- Carries the controls in a long recess on a robot's side.
- Datum: the centre of the recess, at the back of its plastic rim, against which this part is clamped. The rim's back is 840 mm long and reaches from 41 mm below the datum to 57 mm above.
- M4 studs from the cover pass through the rim at (-408, -22), (-408, 30), (0, 44), (408, 30) and (408, -22).
- Controls with 22 mm fixings: stop buttons 360 mm either side, a reset button at the centre.
- Antenna with a 6.35 mm thread at (197, 2).
- Loudspeakers taped behind, 265 mm either side, each with an open front of 60 x 38 mm.
- The frame's wall is 50 mm behind. Near 200 mm to one side, a pivot pin and its screws stand out from it, to 32 mm behind the datum.
- A stop button may be struck with 500 N.
- 200 a year, indoors.

Each stop button sits 48 mm from the end studs, and the next support is at the middle, 360 mm away. A blow of 500 N gives 500 x 48 x 360 / 408 = 21 N m.

A flat 2 mm sheet, 98 mm wide less the button's hole, would see about 420 MPa and stay bent. Turning both long edges back to a depth of 16 mm makes a channel, and the stress falls to about 76 MPa. The flanges fit easily behind, with 16 mm to spare even at the pivot pin's screws.

The panel is therefore 2 mm 5052 aluminium, laser-cut, bent twice and powder-coated. The laser also makes every opening: three of 22.3 mm for the buttons, 6.5 mm for the antenna and five of 4.5 mm for the studs. The antenna's hole is masked for coating: its thread has only 0.15 mm of play, and a coat of 0.08 mm a side would take 0.16 mm.

In front of each loudspeaker are 31 holes of 3 mm in staggered rows. They stay inside its open front, so the sheet round them remains whole for the tape.

CAD program (FreeCAD, mm):

```python
"""Button panel. A channel, so that it stands firm when a stop button is struck."""

import FreeCAD as App
import Part
from FreeCAD import Vector

SKIN = 2
BEZEL_L = 840
BEZEL_LOW = -41
BEZEL_TOP = 57
PANEL_FLANGE = 16
BEZEL_STUDS = ((-408, -22), (-408, 30), (0, 44), (408, 30), (408, -22))  # beside the buttons
STOP_U = 360
BUTTON_HOLE = 22.3
GRILLE_U, GRILLE_PITCH, GRILLE_HOLE = 265, (12.5, 5.4), 3
ANTENNA_U = 197
ANTENNA_UP = 2
ANTENNA_HOLE = 6.5
CLEAR = {3: 3.4, 4: 4.5, 5: 5.5, 6: 6.6, 8: 9}  # ISO 273 medium
SIDES = (-1, 1)


def drill(shape, d, spots, depth):
    """Round holes in the shape, from z = 0 down."""
    holes = [Part.makeCylinder(d / 2, depth + 2, Vector(x, y, -depth - 1)) for x, y in spots]
    return shape.cut(holes)


def block(inset, radius):
    """A bar as long as the panel, inset from its outside, with its two long top edges rounded."""
    width = BEZEL_TOP - BEZEL_LOW - 2 * inset
    bar = Part.makeBox(BEZEL_L, width, PANEL_FLANGE - inset, Vector(-BEZEL_L / 2, BEZEL_LOW + inset, -PANEL_FLANGE))
    edges = [e for e in bar.Edges if e.Length > BEZEL_L - 1 and e.CenterOfMass.z > -inset - 0.01]
    return bar.makeFillet(radius, edges)


part = block(0, 2 * SKIN).cut(block(SKIN, SKIN))
part = drill(part, CLEAR[4], BEZEL_STUDS, SKIN)
part = drill(part, BUTTON_HOLE, [(-STOP_U, 0), (0, 0), (STOP_U, 0)], SKIN)
part = drill(part, ANTENNA_HOLE, [(ANTENNA_U, ANTENNA_UP)], SKIN)
grille = [((k - (n - 1) / 2) * GRILLE_PITCH[0], (row - 3) * GRILLE_PITCH[1]) for row, n in enumerate((4, 5, 4, 5, 4, 5, 4)) for k in range(n)]
part = drill(part, GRILLE_HOLE, [(s * GRILLE_U + u, v) for s in SIDES for u, v in grille], SKIN)

result = part
Part.show(result)
```
